This is where the supply wire meets the battery in a toy: one at each end of a series of four AA cells, 200,000 a year. It stands on the bay's rear wall. Heights are from a datum 7.25 mm below the axis of the cell that it touches.

Another contact occupies the wall up to 2.2 mm below the datum and must not be touched. The bay's roof is 14.8 mm above the datum and 1 mm thick, with an opening 3.4 mm wide; the wire is soldered above it. An undercut slot in the wall, 10.1 mm wide at the top, holds whatever is pushed up it from below.

The cell also arrives from below and may be 49.2 to 50.5 mm long. The bay is 54.75 mm long at the cell's axis, and a softer tongue on its front wall, with a crest 3.48 mm off that wall when free, takes the cell's other end. Press one of 50.3 mm with 1.2 to 1.5 N, and still touch the shortest. The current peaks at 1.6 A.

The wire and the cell are on opposite sides of the roof, so one strip should reach both: a plate in the slot, a sprung tongue cut from it, and a tag through the roof. I stamp it in 0.25 mm spring steel and plate it with nickel for contact and solder.

The plate starts 0.8 mm below the datum, which leaves 1.4 mm to the contact underneath. That limits the tongue to a 7.7 mm run. It is rooted at the bottom and rises to its crest, so the cell slides up it as up a ramp and lands with the crest near its axis.

With a rise of 2.4 mm the tongue would press the cell with about 1.3 N, close to the lower limit. I bend it 2° further for 0.2 N more, which lifts its rounded crest from 2.52 to 2.78 mm off the wall. Bent so, it leaves 54.75 − 2.78 − 3.48 = 48.49 mm between the free crests, and even a cell of 49.2 mm squeezes the two tongues by 0.7 mm.

At 2 mm wide, the tongue's root sees 6 × 1.5 × 7.7 / (2 × 0.25²) = 550 MPa at 1.5 N.

Barbs near the top edge bite where the slot is narrowest. The tag is 3 mm wide, ends 19.5 mm up and has a 1.2 mm hole to hook the wire in before soldering.

CAD program (CadQuery, mm):

```python
"""End contact. x is the height above the datum, and z points from the wall to the cell."""

import math
import cadquery as cq

STRIP = 0.25
CONTACT = (25.1, 10)
CONTACT_BARB, BARB_AT = (1.2, 0.25), 10
END_TONGUE = (0.8, 8.5, 2, 1.6, 2)  # root, crest, width, tail, and the degrees by which it is bent further than to TONGUE_RISE
TONGUE_RISE, TAIL_ANGLE, TONGUE_R, TONGUE_SLIT = 2.4, 35, 1.2, 0.6
END_FOOT, END_TAG, END_TAG_HOLE = -0.8, (19.5, 3), (17.9, 1.2)


def polar(radius, angle, centre=(0, 0)):
    return centre[0] + radius * math.cos(math.radians(angle)), centre[1] + radius * math.sin(math.radians(angle))


def contact_outline(foot):
    """The corners of a contact's plate; barbs on its edges bite into the bay's slots."""
    top, half, (long, high) = CONTACT[0] / 2, CONTACT[1] / 2, CONTACT_BARB
    side = [(BARB_AT - long / 2, half), (BARB_AT, half + high), (BARB_AT + long / 2, half)]
    end = [(top, END_TAG[1] / 2), (END_TAG[0], END_TAG[1] / 2)]
    upper = [(foot, half), *side, (top, half), *end]
    return [*((x, -y) for x, y in upper), *reversed(upper)]


def tongue_window(tongue):
    """Where a tongue starts and ends in the flat strip."""
    root, crest, _, tail, _ = tongue
    return root - TONGUE_SLIT, root + math.hypot(crest - root, TONGUE_RISE) + tail


def contact(outline, tongue, hole):
    """A plate with a long sprung tongue for the cell; the tongue and its tail are ramps that lead the cell in and out."""
    (root, crest, width, tail, bend), (start, end) = tongue, tongue_window(tongue)
    x, d = hole
    plate = (
        cq.Workplane("XY")
        .polyline(outline).close()
        .moveTo(x, 0).circle(d / 2)
        .moveTo((start + end + TONGUE_SLIT) / 2, 0).rect(end + TONGUE_SLIT - start, width + 2 * TONGUE_SLIT)
        .extrude(STRIP)
    )
    # Crest and tail are turned about the root by the further bend
    slope = math.degrees(math.atan2(TONGUE_RISE, crest - root)) + bend
    top = polar(math.hypot(crest - root, TONGUE_RISE), slope, (root, 0))
    corners = ((start, 0), (root, 0), top, polar(tail, bend - TAIL_ANGLE, top))
    path = cq.Wire.makePolygon([cq.Vector(x, 0, STRIP / 2 + z) for x, z in corners]).fillet(TONGUE_R + STRIP / 2)
    spring = cq.Workplane("YZ", origin=(start, 0, STRIP / 2)).rect(width, STRIP).sweep(path)
    return plate.union(spring)


result = contact(contact_outline(END_FOOT), END_TONGUE, END_TAG_HOLE)
```
